At the front of a show robot, a plain post rises from the deck to a turning head. The lower end of that post needs a cover that looks like the base of a neck and gives the neck a level seat.

1. The post is 12.2 wide and 10 deep, its corners cut 2.5. It is pushed down through this part into the deck; if it stood there first, its ledge would keep this part from going on. Its middle is 12.15 behind the deck's front edge.
2. A ledge on the post begins 28.2 above the deck.
3. The neck on top has a base 30 wide and 20 deep, its middle 12 behind the deck's front edge.
4. A circuit board begins 26 behind the deck's front edge.
5. The post takes all pushes on the head. This part carries only the neck's few grams.
6. It should add next to no weight.
7. One a year, for indoor use.

With no load but a light neck, looks and weight decide, so this is a block of bead polystyrene. It is routed from 30 mm foam in one set-up.

The height is 28 mm, which leaves 0.2 mm under the post's ledge so that the foam does not lift the post. The plan of 36 × 22 mm shows a step round the neck: 3 mm at each side, 1 mm at front and rear. It ends 3 mm before the circuit board.

The mortise runs right through and is 0.1 mm a side larger than the post. Its 3.3 mm corners clear the post's cut corners and suit the cutter. It lies 0.15 mm behind the block's middle, where the post is. At least 5.7 mm of foam stays round it. Upright edges are rounded to 3 mm and the top edge to 1.5 mm.

CAD program (OpenSCAD, mm):

```openscad
// Neck foot. The origin is in the middle of the underside, 12 behind the deck's front edge; y runs to the rear.

$fn = 96;

PLAY = 0.1; // a side, for the glue in a housing
LEAD_IN = 0.4;
NECK_Y = 12;
FOOT_W = 36;
FOOT_D = 22;
FOOT_H = 28;
FOOT_R = 3;
FOOT_EDGE = 1.5;
PAN_Y = 18;
SERVO_L = 22.8;
SERVO_W = 12.2;
SERVO_EARS = 32.3;
SERVO_NOSE = 6.1;
SERVO_EAR_TIP = SERVO_NOSE + (SERVO_EARS - SERVO_L) / 2;
MOUNT_FRONT = PAN_Y - SERVO_EAR_TIP;
POST = [SERVO_W, 10];
POST_Y = MOUNT_FRONT + POST[1] / 2;
MORTISE_R = 3.3;
EPS = 0.01;

// Hulls a round child of radius r, set in the four corners of a w by d rectangle.
module rounded(w, d, r) {
    hull()
        for (x = [-1, 1], y = [-1, 1])
            translate([x * (w / 2 - r), y * (d / 2 - r), 0])
                children();
}

// Takes the post.
module mortise() {
    w = POST[0] + 2 * PLAY;
    d = POST[1] + 2 * PLAY;

    translate([0, 0, -EPS])
        rounded(w, d, MORTISE_R)
            cylinder(h = FOOT_H + 2 * EPS, r = MORTISE_R);

    // lead-in at the top
    translate([0, 0, FOOT_H - LEAD_IN])
        rounded(w, d, MORTISE_R)
            cylinder(h = LEAD_IN + EPS, r1 = MORTISE_R, r2 = MORTISE_R + LEAD_IN + EPS);
}

// A corner of the foot, with its top edge rounded.
module corner() {
    rotate_extrude()
        polygon(concat(
            [[0, 0], [FOOT_R, 0]],
            [for (i = [0 : 24])
                let (a = i * 90 / 24)
                [FOOT_R - FOOT_EDGE + FOOT_EDGE * cos(a),
                 FOOT_H - FOOT_EDGE + FOOT_EDGE * sin(a)]],
            [[0, FOOT_H]]
        ));
}

module foot() {
    difference() {
        rounded(FOOT_W, FOOT_D, FOOT_R)
            corner();
        translate([0, POST_Y - NECK_Y, 0])
            mortise();
    }
}

foot();
```
